Two wrist axes of a robot use the same last intermediate shaft, so 800 are needed a year. From the outer face of its larger bearing, a 6000 (10 × 26 × 8 mm), the output wheel and its sprung anti-backlash plate occupy 9 to 23 mm, a driving wheel 24 to 30 mm, and a 6900 bearing (10 × 22 × 6 mm) 31 to 37 mm. The output wheels have 111 or 71 teeth of module 1.25, at 80 or 55 mm centres. The driving wheel's bore is ground to 13.97 mm and has a 3 mm keyway. At the drive's peak torque the shaft carries 15.6 N m, and the 10 mm wide output wheel presses on the teeth with 2,090 N, spring preload included. It runs in grease.

Both centre distances give 17 teeth: 128 − 111 and 88 − 71. A pinion that small leaves little room for a bore and key, so I cut it in one piece with its shaft.

By the Lewis formula the root stress is 2,090 / (10 × 1.25 × 0.30) = 557 N/mm². That is too much for untreated steel under repeated load, hence case-hardened 16MnCr5. The teeth are 14 mm long, to meet both wheel and plate.

Their root circle is 18.1 mm. The 16 mm shoulder on one side and the 13 mm collar on the other lie below it, so the hob runs out freely.

The wheel seat is 14 mm, which gives 0.03 mm of interference. That makes roughly 200 N/mm² of pressure. The seat's last millimetre is a lead-in cone and the wheel's bore is chamfered, so about 4.7 mm of the length grips. It holds about 35 N m at a friction of 0.12, so the 3 × 6 mm key is only a backup. Journals and wheel seat are ground after hardening.

CAD program (FreeCAD, mm):

```python
"""Output pinion shaft. The outer face of its larger bearing lies at z = -2, and the smaller bearing is toward +z."""

import math
import FreeCAD as App
import Part
from FreeCAD import Vector

SNUG = 0.008
BALL_BEARINGS = {"6900": (10, 22, 6), "6000": (10, 26, 8)}
MODULE, TEETH, THINNED = 1.25, 17, 0.025
FACE = 10
GEAR_GAP = 1
SCISSOR_THICK = 4
SECOND_FACE = FACE - SCISSOR_THICK
WHEEL_SEAT, WHEEL_KEY = 14, (3, 6)
SHAFT_BEARING, OUTPUT_BEARING = "6900", "6000"  # the larger one stands beside the last pinion
EDGE = 0.3


def polar(radius, angle, z=0):
    return Vector(radius * math.cos(math.radians(angle)), radius * math.sin(math.radians(angle)), z)


def line(a, b):
    return Part.LineSegment(a, b).toShape()


def spun(points):
    """A solid of revolution about z, through (radius, height)."""
    corners = [Vector(r, 0, z) for r, z in points]
    face = Part.Face(Part.makePolygon(corners + corners[:1]))
    return face.revolve(Vector(0, 0, 0), Vector(0, 0, 1), 360)


def tooth_gaps(low, high):
    """What the hob takes from a blank: involute gaps of 20 degrees, with a tooth on +x."""
    pitch = MODULE * TEETH / 2
    base, root, tip = pitch * math.cos(math.radians(20)), pitch - 1.25 * MODULE, pitch + 1.25 * MODULE

    def involute(r):
        a = math.acos(min(base / r, 1))
        return math.tan(a) - a

    def half(r):
        return math.degrees((math.pi + 2 * THINNED) * MODULE / (4 * pitch) + involute(r) - involute(pitch))

    foot = max(base, root + 0.3 * MODULE)
    radii = [foot + (tip - foot) * share for share in (0, 0.1, 0.3, 0.6, 1)]
    flanks = []
    curves = []
    for side in (1, -1):
        flank = [polar(r, side * half(r), low) for r in radii]
        curve = Part.BSplineCurve()
        curve.interpolate(flank)
        flanks.append([polar(root, side * half(foot) * 0.7, low)] + flank)
        curves.append(curve.toShape())
    left, right = flanks
    gap = Part.Face(Part.Wire([line(right[0], left[0]), line(left[0], left[1]), curves[0],
                               line(left[-1], right[-1]), curves[1], line(right[1], right[0])]))
    cutter = gap.extrude(Vector(0, 0, high - low))
    return [cutter.rotated(Vector(0, 0, 0), Vector(0, 0, 1), (k + 0.5) * 360 / TEETH) for k in range(TEETH)]


def key_seat(d, z, key, depth):
    """The keyway in a shaft, on its +x side."""
    wide, long = key
    r, x = wide / 2, d / 2 - depth
    low, high = z - long / 2 + r, z + long / 2 - r
    slot = Part.Wire([
        line(Vector(x, -r, high), Vector(x, -r, low)),
        Part.Arc(Vector(x, -r, low), Vector(x, 0, low - r), Vector(x, r, low)).toShape(),
        line(Vector(x, r, low), Vector(x, r, high)),
        Part.Arc(Vector(x, r, high), Vector(x, 0, high + r), Vector(x, -r, high)).toShape(),
    ])
    return Part.Face(slot).extrude(Vector(depth + 1, 0, 0))


SHAFT_SEAT_WIDE, OUTPUT_SEAT_WIDE = BALL_BEARINGS[SHAFT_BEARING][2], BALL_BEARINGS[OUTPUT_BEARING][2]
JOURNAL = BALL_BEARINGS[SHAFT_BEARING][0]
NEAR_PLANE = SHAFT_SEAT_WIDE + GEAR_GAP  # along an intermediate shaft
FAR_PLANE = NEAR_PLANE + FACE + GEAR_GAP
SHAFT_LONG = FAR_PLANE + FACE + NEAR_PLANE


def pinion_shaft(face, start=0):
    """For a wheel of that face width; the pinion has the rest of the two planes."""
    seat = FAR_PLANE + FACE - face
    seat_end = FAR_PLANE + FACE
    low, high = NEAR_PLANE, seat - GEAR_GAP
    journal, collar, wheel = (JOURNAL + SNUG) / 2, (JOURNAL + 3) / 2, WHEEL_SEAT / 2
    tip = MODULE * (TEETH + 2) / 2
    shoulder = SHAFT_LONG - SHAFT_SEAT_WIDE

    # the pinion, turned so that the seam of its blank falls in a tooth gap
    pinion = spun([(0, low), (tip - EDGE, low), (tip, low + EDGE), (tip, high - EDGE), (tip - EDGE, high), (0, high)])
    pinion = pinion.rotated(Vector(0, 0, 0), Vector(0, 0, 1), 180)
    pinion = pinion.cut(tooth_gaps(low - 1, high + 1))

    # the journal for the larger bearing
    near_end = spun([(0, start), (journal - EDGE, start), (journal, start + EDGE), (journal, SHAFT_SEAT_WIDE),
                     (collar - EDGE, SHAFT_SEAT_WIDE), (collar, SHAFT_SEAT_WIDE + EDGE), (collar, low), (0, low)])

    # the wheel seat and the journal for the smaller bearing; small steps are ramps
    far_end = spun([(0, high), (wheel + 1, high), (wheel + 1, seat - GEAR_GAP / 3), (wheel, seat),
                    (wheel, seat_end - 1), (collar, seat_end), (collar, shoulder - EDGE), (collar - EDGE, shoulder),
                    (journal, shoulder), (journal, SHAFT_LONG - EDGE), (journal - EDGE, SHAFT_LONG), (0, SHAFT_LONG)])
    # DIN 6885: a key 3 wide lies 1.8 deep in its shaft
    far_end = far_end.cut(key_seat(WHEEL_SEAT, seat_end - face / 2, WHEEL_KEY, 1.8))

    return pinion.multiFuse([near_end, far_end])


result = pinion_shaft(SECOND_FACE, SHAFT_SEAT_WIDE - OUTPUT_SEAT_WIDE)
Part.show(result)
```
